Two air-setting screws on a spray gun, one under the grip and one in the inlet regulator, each run in a housing like this, so 60,000 are needed a year. Each goes into an M10 x 1 thread tapped 13 mm deep, where it must close off 6.8 bar and take the 23 N with which air pushes the screw outward. Measured from the mounting face, the screw has a 6.5 mm shank with a 5 x 1 O-ring, whose inner end moves from 1.5 mm outside to 4.0 mm inside, and an M5 x 0.8 thread beyond it; its knob must be stopped 5 mm outside the face, and a 7 mm clip on its inner end 11.5 mm inside.

Both end faces work as stops, so they fix the length: 5 mm of hexagon outside for the knob, and 11.5 mm of thread inside for the clip. The part is turned complete from 12 mm brass hexagon, C360, and chromed. One design for both places doubles the batch.

The outer bore is 6.6 mm wide and 9.5 mm deep. It squeezes the shank's O-ring by 20 %, for sealing and for the friction that holds the setting, and ends 0.5 mm beyond the shank's deepest position. A 60° lead-in, 7.1 mm at the mouth, keeps the ring from being cut.

The last 7 mm is threaded M5 x 0.8, plenty for 23 N. The outside M10 x 1 thread has a relief under the hexagon, so the face seats fully; it is made up with sealant, as it is rarely opened.

CAD program (FreeCAD, mm):

```python
"""Throttle housing."""

import FreeCAD as App
import Part
from FreeCAD import Vector
from math import cos, pi, radians, sin, sqrt, tan

FITTING = (10, 1)
M5 = (5, 0.8)
HOUSING_AF = 12
GLAND_BORE = 6.6
THROTTLE_HEX_L = 5
THROTTLE_THREAD_L = 11.5
THROTTLE_SHANK_L = 9


def turned(profile):
    """A solid of revolution about Z from (radius, z) points."""
    points = [Vector(r, 0, z) for r, z in profile]
    face = Part.Face(Part.makePolygon(points + points[:1]))
    return face.revolve(Vector(0, 0, 0), Vector(0, 0, 1), 360)


def stud(size, length):
    """An outside thread, with a relief at its shoulder and a chamfer at its tip."""
    d, pitch = size
    relief = 1.5 * pitch
    chamfer = 0.7 * pitch
    core = d / 2 - chamfer
    return turned([
        (0, 0),
        (core, 0),
        (core, -relief),
        (d / 2, -relief),
        (d / 2, -length + chamfer),
        (core, -length),
        (0, -length),
    ])


def hexagon(af, height):
    """A hexagon with chamfered corners; it is a piece's first feature."""
    r, c = af / 2 - 0.2, af / 10 + 0.2
    envelope = turned(
        [(0, 0), (r, 0), (r + c, c / 2), (r + c, height - c / 2), (r, height), (0, height)]
    )
    corner = af / sqrt(3)
    points = [Vector(corner * cos(i * pi / 3), corner * sin(i * pi / 3), 0) for i in range(6)]
    prism = Part.Face(Part.makePolygon(points + points[:1])).extrude(Vector(0, 0, height))
    return prism.common(envelope)


housing = hexagon(HOUSING_AF, THROTTLE_HEX_L).fuse(stud(FITTING, THROTTLE_THREAD_L))

housing = housing.cut(
    Part.makeCylinder(M5[0] / 2, THROTTLE_THREAD_L + THROTTLE_HEX_L, Vector(0, 0, -THROTTLE_THREAD_L))
)

# for the O-ring
bore_depth = THROTTLE_SHANK_L + 0.5
housing = housing.cut(
    Part.makeCylinder(GLAND_BORE / 2, bore_depth, Vector(0, 0, THROTTLE_HEX_L - bore_depth))
)
csk_radius = (GLAND_BORE + 0.5) / 2
csk_depth = csk_radius / tan(radians(60 / 2))
housing = housing.cut(
    Part.makeCone(0, csk_radius, csk_depth, Vector(0, 0, THROTTLE_HEX_L - csk_depth))
)

result = housing.removeSplitter()
Part.show(result)
```
